Design the shaft that turns a pitman's stroke into rotation in a foot-driven sewing table; 20,000 a year. Datum: the middle of the crank pin, measured along the axis of rotation.

- Stroke 44 mm.
- Two cups with 90 degree seats, 8 mm across the mouth, face each other at 43 mm left and 62 mm right. Each has a 3 mm relief hole.
- Ten 4 mm balls run round the crank pin on a 7.1 mm radius, centred at 0. Their one-piece housing has a 14.5 mm hole and must be threaded on over the shaft.
- A flywheel hub with a 10 mm bore sits from 34 to 60 mm right. Its M5 set screw bears at 39.5 mm, 4 mm from the axis, opposite the pin, its outer end leaning 6 degrees to the left.
- Pitman force up to 410 N; torque up to 9 N m.

Since the one-piece ball housing is threaded on over the finished shaft, the crank has to be a smooth bent bar without square webs. A built-up crank could take the housing before its pin is pressed in, but it needs more pieces and press fits. I bend 11 mm bar with 65 degree webs and a 12 mm radius, offset 22 mm. Straight ends remain for gripping.

The pin is the weakest place, because the ball groove leaves 10.2 mm there. With the points 46 and 65 mm away, the moment is 410 x 46 x 65 / 111 = 11,000 N mm, or about 107 MPa.

The ends are 90 degree points with 2 mm flats. The right end is ground to 9.98 mm for the wheel, with its shoulder at 33.5 mm, and has a leaning flat 6 mm wide for the set screw.

16MnCr5 bends soft and then takes a 1 mm hard case. Points, wheel seat and ball groove are ground afterwards, since these are the faces that run or locate.

The part in CadQuery (millimetres):

```python
"""Crankshaft. Along X, with the crank pin toward -Y."""

from math import cos, radians, sin
import cadquery as cq

WHEEL_U = 195
HUB_Z = (-16, 10)
SET_SCREW_Z = -10.5
SET_SCREW_LEAN = 6
CRANK_U, THROW, CRANK_D, CRANK_BEND, CRANK_ANGLE, CRANK_PIN = 145, 22, 11, 12, 65, 12
CRANK_TIPS, TIP_D, WHEEL_BORE, FLAT_DEPTH, FLAT_W = (99, 210), 2, 10, 1, 6
BALL_D = 4
TRACK_R = 7.1
TRACK_EASE = 0.1
RACE_PLAY = 0.02
CRANK_WEB = (THROW - 2 * CRANK_BEND * (1 - cos(radians(CRANK_ANGLE)))) / sin(radians(CRANK_ANGLE))
CRANK_HALF = CRANK_PIN / 2 + 2 * CRANK_BEND * sin(radians(CRANK_ANGLE)) + CRANK_WEB * cos(radians(CRANK_ANGLE))
CRANK_X = [u - CRANK_U for u in CRANK_TIPS]
CRANK_SHOULDER = WHEEL_U + HUB_Z[0] - CRANK_U - 0.5
WHEEL = cq.Location((WHEEL_U - CRANK_U, 0, 0), (0, 1, 0), 90)
SET_SCREW = cq.Location((0, WHEEL_BORE / 2 - FLAT_DEPTH, SET_SCREW_Z), (1, 0, 0), -90 - SET_SCREW_LEAN)
CRANK_FLAT = WHEEL * SET_SCREW


def turned(profile):
    """A solid of revolution about X through (x, radius)."""
    return cq.Workplane("XY").polyline(profile).close().revolve(360, (0, 0, 0), (1, 0, 0))


SEAT_R_SHAFT = WHEEL_BORE / 2 - 0.01

# Length and rise of one bend
bend_x = CRANK_BEND * sin(radians(CRANK_ANGLE))
bend_y = CRANK_BEND * (1 - cos(radians(CRANK_ANGLE)))
path = (
    cq.Workplane("XY")
    .moveTo(CRANK_X[0], 0)
    .lineTo(-CRANK_HALF, 0)
    .tangentArcPoint((bend_x - CRANK_HALF, -bend_y), relative=False)
    .lineTo(-CRANK_PIN / 2 - bend_x, bend_y - THROW)
    .tangentArcPoint((-CRANK_PIN / 2, -THROW), relative=False)
    .lineTo(CRANK_PIN / 2, -THROW)
    .tangentArcPoint((CRANK_PIN / 2 + bend_x, bend_y - THROW), relative=False)
    .lineTo(CRANK_HALF - bend_x, -bend_y)
    .tangentArcPoint((CRANK_HALF, 0), relative=False)
    .lineTo(CRANK_X[1], 0)
)
shaft = cq.Workplane("YZ", origin=(CRANK_X[0], 0, 0)).circle(CRANK_D / 2).sweep(path)

# Pointed left tip
left = turned([
    (CRANK_X[0], TIP_D / 2),
    (CRANK_X[0] + CRANK_D - TIP_D / 2, CRANK_D),
    (CRANK_X[0], CRANK_D),
])

# Wheel seat and pointed right tip
right = turned([
    (CRANK_X[1], TIP_D / 2),
    (CRANK_X[1] - SEAT_R_SHAFT + TIP_D / 2, SEAT_R_SHAFT),
    (CRANK_SHOULDER, SEAT_R_SHAFT),
    (CRANK_SHOULDER, CRANK_D),
    (CRANK_X[1], CRANK_D),
])

# Ball track around the crank pin
track = (
    cq.Workplane("XY")
    .moveTo(0, -THROW - TRACK_R - TRACK_EASE)
    .circle(BALL_D / 2 + TRACK_EASE + RACE_PLAY)
    .revolve(360, (0, -THROW, 0), (1, -THROW, 0))
)

# Flat for the set screw
flat = cq.Workplane("XY").box(CRANK_D, FLAT_W, WHEEL_BORE, centered=(True, True, False))
flat = cq.Workplane(obj=flat.val().moved(CRANK_FLAT))

result = shaft.cut(left).cut(right).cut(track).cut(flat)
```
